- The booth's ceiling is 1.2 mm steel sheet. Over each doorway its edge is free for 874 mm, facing the door frame's top tube across a 4 mm gap.
- This part keeps that edge straight, and gives the sealant in the gap something to stick to.
- Datum: the ceiling's free edge, at its lower face.
- The silicone bead fills the gap from the lower face to 11 mm above it. It is gunned in from below after the roof is on.
- The part sits on top of the ceiling sheet and must not reach into the gap.
- The roof is painted as a whole. Indoors, no load but the sealant gun. 600 a year.

On its own the sheet offers the sealant an edge 1.2 mm high, and it would wave along 874 mm. A folded angle cures both. It is 1.2 mm DC01, laser cut, bent once, welded to the ceiling and powder coated with it.

The upright leg is 15 mm high and stands flush with the ceiling's edge. Together they make a flank of 16.2 mm, so the 11 mm bead has metal behind its full height, but for the groove left by the bend's 2.4 mm outer radius. The other leg lies back on the sheet for 15 mm, which is enough for a row of spot welds.

The angle runs the whole 874 mm, so the bead has the same backing from end to end. The upright leg also makes the edge far stiffer against sagging than flat sheet, and the gap stays even while the joint is gunned.

The model, in FreeCAD:

```python
"""Ceiling angle. Stiffens the ceiling's edge behind a frame head, and gives the joint its flank.

The origin is the middle of the ceiling's free edge, at the sheet's upper face: 1.2 above the brief's datum.
y points into the gap, z up.
"""

import FreeCAD as App
import Part
from FreeCAD import Vector
import math

SHEET = 1.2  # cabinets, base, roof and wall panels
RIM = 15  # spot-weld flanges
FRAME_W = 868
SIDE_GAP = 3
NOTCH_X = FRAME_W / 2 + SIDE_GAP

# the bend's inside radius is one thickness
inside = SHEET
outside = inside + SHEET
mid = math.sqrt(0.5)


def point(y, z):
    return Vector(-NOTCH_X, y, z)


def bend(r):
    """Quarter arc about the bend's axis, from the flat flange to the upright one."""
    return Part.Arc(
        point(-outside, outside - r),
        point(-outside + r * mid, outside - r * mid),
        point(-outside + r, outside),
    ).toShape()


section = Part.Wire([
    Part.makeLine(point(-RIM, 0), point(-outside, 0)),
    bend(outside),
    Part.makeLine(point(0, outside), point(0, RIM)),
    Part.makeLine(point(0, RIM), point(-SHEET, RIM)),
    Part.makeLine(point(-SHEET, RIM), point(-SHEET, outside)),
    bend(inside),
    Part.makeLine(point(-outside, SHEET), point(-RIM, SHEET)),
    Part.makeLine(point(-RIM, SHEET), point(-RIM, 0)),
])
angle = Part.Face(section).extrude(Vector(2 * NOTCH_X, 0, 0))

result = angle
Part.show(result)
```
